Under a mower's 3 mm steel deck, a cross member must carry the front share of the engine's weight out to the side skirts. Take the deck's top face on the blade's axis as datum. The member stands between 125 and 130 mm ahead of the axis, where the skirts draw in toward the front: their inner faces are 304 mm to each side at its rear face and 302 mm at its front face. Two lengthwise ribs meet it from behind at 112 mm to each side and reach 42 mm down; a flat guard closes the space between them from below. The engine's front foot is bolted to the deck midway between the skirts, 101.5 mm ahead of the axis. The blade's wings sweep from 209 to 300 mm radius, with their tops 52.6 mm down. The load is 150 N, and five times that in jolts. Clippings stream past its ends. Yearly need: 200.

The lengthwise ribs set the depth: the member also ends 42 mm down, so the guard lies flat. Below the deck sheet that leaves 39 mm of height, and it clears the blade's wings by 10.6 mm.

A flat plate on edge, laser-cut from 5 mm S235, needs no bend and welds to deck, skirts and ribs. Its ends are cut square, so at the rear they stand 2 mm off the slanting skirts, and the weld fills that gap. The engine's front foot stands close behind the member's middle, so the worst jolt puts all 750 N there, on a span of 604 mm: 113 N m. On a section of 5 x 39 mm that is 89 MPa, without counting the deck's help; S235 yields at 235 MPa.

Toward the skirts the moment falls away, so over the last 100 mm the plate tapers from 39 to 15 mm. That opens a path for the clippings where they need it. A radius of 30 mm eases the start of the taper.

The part in build123d (millimetres):

```python
"""Front rib. z = 0 is the deck's top face; y = 0 is the middle of the plate's thickness, 127.5 mm ahead of the blade's axis."""

import math
from itertools import pairwise
from build123d import *

DECK_T = 3
APRON_X = 270
BULGE_X = 313
APRON_Y = 220
BULGE_Y = 110
RIB_Y = (-125, 320)
RIB_Z = -42
CROSS_RIB_T = 5
CROSS_RIB_END = (100, 18)


def mirrored(corners):
    """A symmetric outline from its +x half."""
    return [*corners, *((-c[0], *c[1:]) for c in reversed(corners))]


ACROSS = Plane(origin=(0, 0, 0), x_dir=(1, 0, 0), z_dir=(0, -1, 0))  # (x, z), seen from the front


def outline(corners):
    """A flat face through corners (u, v), or (u, v, radius) where one is rounded."""
    spots, turns = [Vector(c[0], c[1]) for c in corners], []
    for k, p in enumerate(spots):
        radius = corners[k][2] if len(corners[k]) > 2 else 0
        back, on = (spots[k - 1] - p).normalized(), (spots[(k + 1) % len(spots)] - p).normalized()
        half = math.radians(back.get_angle(on)) / 2
        reach = radius / math.tan(half)
        turns.append([p + back * reach, p + (back + on).normalized() * radius * (1 / math.sin(half) - 1), p + on * reach] if radius else [p])
    edges = [Edge.make_three_point_arc(*turn) for turn in turns if len(turn) > 1]
    edges += [Edge.make_line(a[-1], b[0]) for a, b in pairwise([*turns, turns[0]]) if (a[-1] - b[0]).length > 1e-6]
    face = Face(Wire(edges))
    return face if face.normal_at().Z > 0 else -face


def cross_rib(half):
    """It carries the engine's weight out to the skirts, and tapers so that the clippings pass"""
    run, end = CROSS_RIB_END
    with BuildPart() as rib:
        with BuildSketch(ACROSS):
            add(outline(mirrored([(half, -DECK_T), (half, -end, 3), (half - run, RIB_Z, 30)])))
        extrude(amount=CROSS_RIB_T / 2, both=True)
    return rib.part


slope = (BULGE_X - APRON_X) / (APRON_Y - BULGE_Y)

result = cross_rib(BULGE_X - slope * (CROSS_RIB_T - RIB_Y[0] - BULGE_Y) - DECK_T * math.hypot(1, slope))
```
